- Closes the tail of a bench vise, so that filings can't reach the greased screw. It is the vise's visible rear end.
- Recess, from its floor as datum: 45 mm across, 6 mm deep, with a 0.4 mm chamfer at the mouth. The surrounding casting is painted ductile iron.
- On the floor, in the middle, lies a nut flange, 41 mm across and 5 mm thick. The cap must not touch it.
- No working load, but it must stay in when knocked and when the vise is hammered on.
- Fitted once, by hand with a mallet.
- Must look right on a middle-priced tool and have no sharp edges.

Nothing loads the cap, so thin sheet is enough. I draw it from a round DC01 blank, 1.21 mm thick, and paint it to match the casting.

The outside is 45.1 mm, so it grips the recess by 0.1 mm, and the chamfer at the mouth leads it in. Inside it is 42.7 mm, which leaves 0.8 mm round the nut's flange. The rim stands on the recess floor, so the mallet can't drive it too far.

The skirt is straight for about 5.5 mm, nearly the whole depth of the recess. Above that a 5 mm corner leads into a shallow dome. One thickness and generous radii suit the press, and the dome stiffens the sheet against knocks. It stands 15.5 mm high in all, so 9.5 mm show.

The model, in FreeCAD:

```python
"""End cap."""

import math

import FreeCAD as App
import Part
from FreeCAD import Vector

CAP_D, CAP_SKIRT, CAP_RISE, CAP_CORNER = 45, 8, 7.5, 5
CAP_T = 1.21
CAP_GRIP = 0.1


def dome():
    """The outside of the end cap, standing on its rim."""
    r = (CAP_D + CAP_GRIP) / 2
    top = CAP_SKIRT + CAP_RISE
    crown = (r**2 + CAP_RISE**2) / (2 * CAP_RISE)  # radius of the domed top
    half = math.asin(r / crown) / 2
    foot = Vector(0, 0, 0)
    rim = Vector(r, 0, 0)
    shoulder = Vector(r, 0, CAP_SKIRT)
    middle = Vector(crown * math.sin(half), 0, top - crown + crown * math.cos(half))
    apex = Vector(0, 0, top)
    profile = Part.Wire([
        Part.LineSegment(foot, rim).toShape(),
        Part.LineSegment(rim, shoulder).toShape(),
        Part.Arc(shoulder, middle, apex).toShape(),
        Part.LineSegment(apex, foot).toShape(),
    ])
    body = Part.Face(profile).revolve(Vector(0, 0, 0), Vector(0, 0, 1), 360)
    corner = [
        e for e in body.Edges
        if all(abs(v.Z - CAP_SKIRT) < 1e-6 for v in e.Vertexes)
    ]
    return body.makeFillet(CAP_CORNER, corner).Solids[0]


outside = dome()
bottom = min(outside.Faces, key=lambda f: f.CenterOfMass.z)
cap = outside.makeThickness([bottom], -CAP_T, 1e-4, True)

result = cap
Part.show(result)
```
